- Post that keeps the upper and lower plates of a drone's body apart at its nose and tail.
- The plates' inner faces are 32 mm apart.
- An M3 screw enters each end. Depending on what else is clamped there, it reaches 4.5 to 6.5 mm into the post.
- At the nose, a soft camera holder is pushed over the post and grips it by friction; its bore will be made to suit.
- Loads are small: a camera, antennas and the push of a hand. Screws are tightened to 0.6 N·m at most.
- Outdoor use, and every gram counts.
- 2,000 a year.

A holder that grips by friction wants a round, smooth post, so I turn it from 6061-T6 bar and anodise it black. It's 32 mm long, which sets the gap directly.

At 5 mm in diameter there is 1 mm of metal outside the M3 thread, enough for 0.6 N·m and light to carry. Both ends are tapped 9 mm deep, so the longest screw, at 6.5 mm, never reaches the end of the thread. The 2.5 mm drill goes on to 13 mm to give the tap room, and 6 mm of solid bar remains in the middle.

A 0.3 mm chamfer at each end breaks the edge and helps the soft holder start over it. Both ends are alike, so it can't be fitted wrongly.

The model, in CadQuery:

```python
"""Long standoff."""

import cadquery as cq

PLATE_T = 3.5  # two more plates inside the gap, one above and one below the arm tubes
TUBE = 25
TUBE_Z = 35.5  # underside above the floor
TUBE_TOP = TUBE_Z + TUBE
BODY_Z, BODY_TOP = TUBE_Z - PLATE_T, TUBE_TOP + PLATE_T
STANDOFF_D, STANDOFF_THREAD_L, STANDOFF_DRILL_L, STANDOFF_CHAMFER = 5, 9, 13, 0.3  # depths
M3_TAP_DRILL = 2.5
LONG_STANDOFF_L = BODY_TOP - BODY_Z
BUTTON_M3 = (3, 5.7, 1.65, 2)
length = LONG_STANDOFF_L

post = (
    cq.Workplane("XY")
    .circle(STANDOFF_D / 2)
    .extrude(length)
    .edges("%CIRCLE")
    .chamfer(STANDOFF_CHAMFER)
)
for end in ("<Z", ">Z"):
    post = (
        post.faces(end)
        .workplane(origin=(0, 0, 0))
        .cboreHole(M3_TAP_DRILL, BUTTON_M3[0], STANDOFF_THREAD_L, depth=STANDOFF_DRILL_L)
    )

result = post
```
